A litter drum, turned upside down, drops its clumps through a port into a waste bay under its hatch. Design the bay's lining, which receives up to 6 kg of waste in a bag.

Datum: drum axis, y forward, z up from it. The deck is at z = 143, and rises behind y = -101 to 162 at y = -173, where the hinge begins. In front it ends at a wall at y = 117. The hatch is 398 wide inside. The deck may be opened for a sunk part behind y = 5. There, stay above a line from z = 130 at y = 20 to z = 100 at y = -100, and above z = 65 behind that.

- Port in the deck: 305 x 76, round ends, centred at y = 64.
- Flap: 254 x 73 x 3, free corners rounded 36, pivots 4 mm behind its front edge at y = 96, z = 148.5 on two 3 mm pins; needs a seat under it at z = 147.
- Bag ring: bore 311.6 x 82.6 at its foot, sits from z = 162 to 188, must hold when upside down. When pressed, the shut hatch props itself on the ring's front at x = ±62.5.
- Deck screws: 2.9 mm, at (±188, -70) and (±162, 104).

Waste must not run back into the port as the drum rights itself. Yearly need: 30,000.

To gain volume below the deck, I sink a tub behind the port that follows the limit given: shallow at first, then down to z = 72 at the rear. A 2.5 mm flange round it lies on the deck and takes the four screws. PP suits wet waste, and one injection moulding leaves no seam to leak.

Round the port stands a collar up to z = 189, which is 43.5 mm above the flange. It dams the waste as the drum comes back, and the bag's mouth is drawn over it. Inside, a ledge at z = 147 laps the flap by 2 mm and closes the port beyond the flap's ends. Along the pivots it is cut away so that the flap can turn; the 2 mm gap left in front of the flap passes only crumbs.

The bag ring rests at z = 162 on seven gussets behind the collar and two ribs in front. A ramped barb at each end of the collar reaches 0.7 mm over the ring, so it stays when everything hangs upside down. Two slides form the pin holes and the barbs.

The model, in CadQuery:

```python
"""Waste bin. A tub with a flange on the deck, and the collar round the port, with the flap's seat in it and a ramped barb at each end for the bag frame."""

import math
import cadquery as cq

WALL, THIN = 3.0, 2.5  # large shells and the smaller mouldings
DRAFT = 0.6  # degrees on hidden walls, ribs and bosses
SLOPE = math.tan(math.radians(DRAFT))
FAR = 400
SIDES = (-1, 1)
CLEAR = {2.2: 2.5, 2.9: 3.2, 3.5: 3.9}


def both(points):
    """Points and their mirror images across x = 0."""
    return [(side * x, y) for x, y in points for side in SIDES]


CROWN = [(0, 248), (50, 246), (95, 239), (135, 227), (167, 210), (190, 189), (200, 167), (206, 138), (211, 104)]  # x, radius
BAY_Z = 143
BAY = [(-260, 185.6), (-101, BAY_Z), (117, BAY_Z), (132, 251), (-260, 260)]  # the waste bay under the hatch: y, z
HINGE_BACK = -175
HATCH_X = 201.5
TUB = [(178, 2), (178, -60), (170, -108), (140, -140), (80, -162), (0, -168)]  # half of the bin's tub
TUB_FLOOR = [(20, 133), (-106, 110), (-118, 72), (-200, 72)]
BIN_SCREWS = both([(188, -70), (162, 104)])
PORT, PORT_Y, COLLAR_TOP = (305, 76), 64, 189
GUSSETS, GUSSET_PITCH = 7, 32
FRAME_Z, FRAME_W = (162, 188), 8.5
FRAME_TAB_X = 55
FRAME_GAP, FRAME_BARB, FRAME_BARB_W = 0.5, 0.7, 6  # room for the bag's gathered mouth, and how far the barb at each end of the collar reaches over the frame
FLAP, FLAP_R, FLAP_TAIL = (254, 73), (4, 36), 4  # corners: at the pivot and at the free edge
FLAP_T = 3
FLAP_PIVOT = (96, 148.5)
FLAP_PIN = (3, 20)
FLAP_LAP = 2
FLAP_SEAT = FLAP_PIVOT[1] - FLAP_T / 2


def prism(points, plane="YZ", reach=FAR):
    """A polygon on a plane, drawn out along its normal to both sides."""
    return cq.Workplane(plane).workplane(offset=-reach).polyline(points).close().extrude(2 * reach)


def pad(width, depth, z0, z1, at=(0, 0)):
    """A rib or pad: full size at z0, narrowing toward z1."""
    lean = abs(z1 - z0) * SLOPE
    return (
        cq.Workplane("XY", origin=(*at, z0))
        .rect(width, depth)
        .workplane(offset=z1 - z0)
        .rect(width - 2 * lean, depth - 2 * lean)
        .loft(ruled=True)
    )


def stadium(size, grow, z0, z1, at=(0, 0)):
    """A slot with round ends: full size at z0, narrowing toward z1."""
    x = (size[0] - size[1]) / 2
    sections = []
    for z, lean in ((z0, 0), (z1, abs(z1 - z0) * SLOPE)):
        r = size[1] / 2 + grow - lean
        d = r * math.sqrt(0.5)
        sections.append(
            cq.Workplane("XY", origin=(*at, z))
            .moveTo(x, -r)
            .threePointArc((x + d, -d), (x + r, 0))
            .threePointArc((x + d, d), (x, r))
            .lineTo(-x, r)
            .threePointArc((-x - d, d), (-x - r, 0))
            .threePointArc((-x - d, -d), (-x, -r))
            .close()
            .val()
        )
    return cq.Workplane(obj=cq.Solid.makeLoft(sections, True))


def beside(points, distance):
    """The points of a curve, moved to its left."""
    lengths = [0.0]
    for p, q in zip(points, points[1:]):
        lengths.append(lengths[-1] + math.dist(p, q))
    curve = cq.Edge.makeSpline([cq.Vector(*p) for p in points], parameters=lengths)
    ways = [curve.tangentAt(u, mode="parameter") for u in lengths]
    return [(u - way.y * distance, v + way.x * distance) for (u, v), way in zip(points, ways)]


def whole(half):
    """A symmetric line from the half that ends on x = 0."""
    return half + [(-x, y) for x, y in half[-2::-1]]


def barrel(grow=0.0):
    """The drum's crowned body about x, with its ends left long."""
    line = beside([(-x, r) for x, r in whole(CROWN[::-1])], grow)
    return (
        cq.Workplane("XY")
        .transformed(rotate=(105, 0, 0))
        .spline(line)
        .lineTo(line[-1][0], 0)
        .lineTo(line[0][0], 0)
        .close()
        .revolve(360, (0, 0, 0), (1, 0, 0))
    )


def bay(grow=0.0):
    """All that lies above the deck of the waste bay, across the whole drum."""
    outline = cq.Workplane("YZ", origin=(-FAR, 0, 0)).polyline(BAY).close()
    if grow:
        outline = outline.offset2D(grow, "intersection")
    return outline.extrude(2 * FAR)


def tub(grow=0.0):
    """The sunk part of the waste bin."""
    sections = []
    for z, lean in ((200, 1.5), (60, -2)):
        line = beside(whole(TUB), grow + lean)
        line[0], line[-1] = [(x, TUB[0][1] + grow + lean) for x, _ in (line[0], line[-1])]
        sections.append(cq.Workplane("XY", origin=(0, 0, z)).spline(line).close().val())
    floor = [(y, z - grow) for y, z in TUB_FLOOR[:1]] + [(y + grow, z - grow) for y, z in TUB_FLOOR[1:]]
    return cq.Workplane(obj=cq.Solid.makeLoft(sections, True)).intersect(prism(floor + [(-200, 199), (20, 199)]))


def collar(z):
    """How far the collar's outer face stands from the port."""
    return WALL - SLOPE * (z - BAY_Z - THIN + 1)


def hatch_body(inset):
    """The barrel with its ends cut narrower, as the hatch's are."""
    x = HATCH_X - inset
    return barrel(-inset).intersect(prism([(-x, 130), (x, 130), (x - 2, 260), (2 - x, 260)], "XZ"))


top, port, rear = BAY_Z + THIN, (0, PORT_Y), PORT_Y - PORT[1] / 2
end, z, reach = PORT[0] / 2 + collar(FRAME_Z[1]), FRAME_Z[1], FRAME_GAP + FRAME_BARB
barb = [(end - 1.9, z - FRAME_GAP), (end, z - FRAME_GAP + 0.1), (end + reach, z + FRAME_BARB + 0.1), (end + reach, z + 1.3), (end - 0.7, z + 5), (end - 1.8, z + 5)]

# the deck and the tub
deck = cq.Workplane("XY", origin=(0, HINGE_BACK + 2, 0)).box(
    2 * FAR, BAY[2][0] - 3 - (HINGE_BACK + 2), FAR, centered=(True, False, False)
)
bin_ = hatch_body(WALL + 2).intersect(bay()).intersect(deck)
for side in SIDES:
    bin_ = bin_.cut(prism([(side * 166, 115), (side * 194, 75), (side * 210, 115)], "XY"))
bin_ = bin_.union(tub()).cut(bay(-THIN)).cut(tub(-THIN))

# the collar, with the gussets behind it
bin_ = bin_.union(stadium(PORT, WALL, top - 1, COLLAR_TOP, port))
gusset = prism(
    [(rear - 1, top - 1), (rear - 1, FRAME_Z[0]), (rear - 15, FRAME_Z[0]), (rear - 19, top - 1)]
).intersect(pad(2.2, FAR, top - 2, FRAME_Z[0] + 1))
for i in range(GUSSETS):
    bin_ = bin_.union(gusset.translate(((i - (GUSSETS - 1) / 2) * GUSSET_PITCH, 0, 0)))
for side in SIDES:  # under the ring's front, beside the hatch's props
    bin_ = bin_.union(
        pad(2.2, FRAME_W + 1, top - 1, FRAME_Z[0], (side * FRAME_TAB_X, rear + PORT[1] + WALL + FRAME_W / 2 - 1))
    )

# the port, with the flap's seat
bin_ = bin_.cut(stadium(PORT, 0.5, COLLAR_TOP, FLAP_SEAT, port))
seat = FLAP_SEAT - BAY_Z
pivot = cq.Workplane("XY", origin=(0, FLAP_PIVOT[0], BAY_Z))
opening = (
    cq.Workplane("XY", origin=(0, FLAP_PIVOT[0] + FLAP_TAIL - FLAP[1] / 2, BAY_Z))
    .rect(FLAP[0] - 2 * FLAP_LAP, FLAP[1] - 2 * FLAP_LAP)
    .extrude(seat)
    .edges("|Z and <Y")
    .fillet(FLAP_R[1] - FLAP_LAP)
    .union(pivot.rect(FLAP[0] + 1, 2 * FLAP_TAIL + 4).extrude(seat))
    .intersect(cq.Workplane("XY", origin=(*port, BAY_Z)).slot2D(*PORT).extrude(seat))
)
bin_ = bin_.cut(opening)

# the barbs, the flap's pin holes and the screw holes
for side in SIDES:
    bin_ = bin_.union(prism([(side * x, z) for x, z in barb], "XZ", FRAME_BARB_W / 2).translate((*port, 0)))
for side in SIDES:
    bin_ = bin_.cut(
        cq.Workplane("YZ", origin=(side * 126, *FLAP_PIVOT)).circle((FLAP_PIN[0] - 0.04) / 2).extrude(side * 34)
    )
bin_ = bin_.cut(
    cq.Workplane("XY", origin=(0, 0, BAY_Z)).pushPoints(BIN_SCREWS).circle(CLEAR[2.9] / 2).extrude(THIN)
)

result = bin_
```
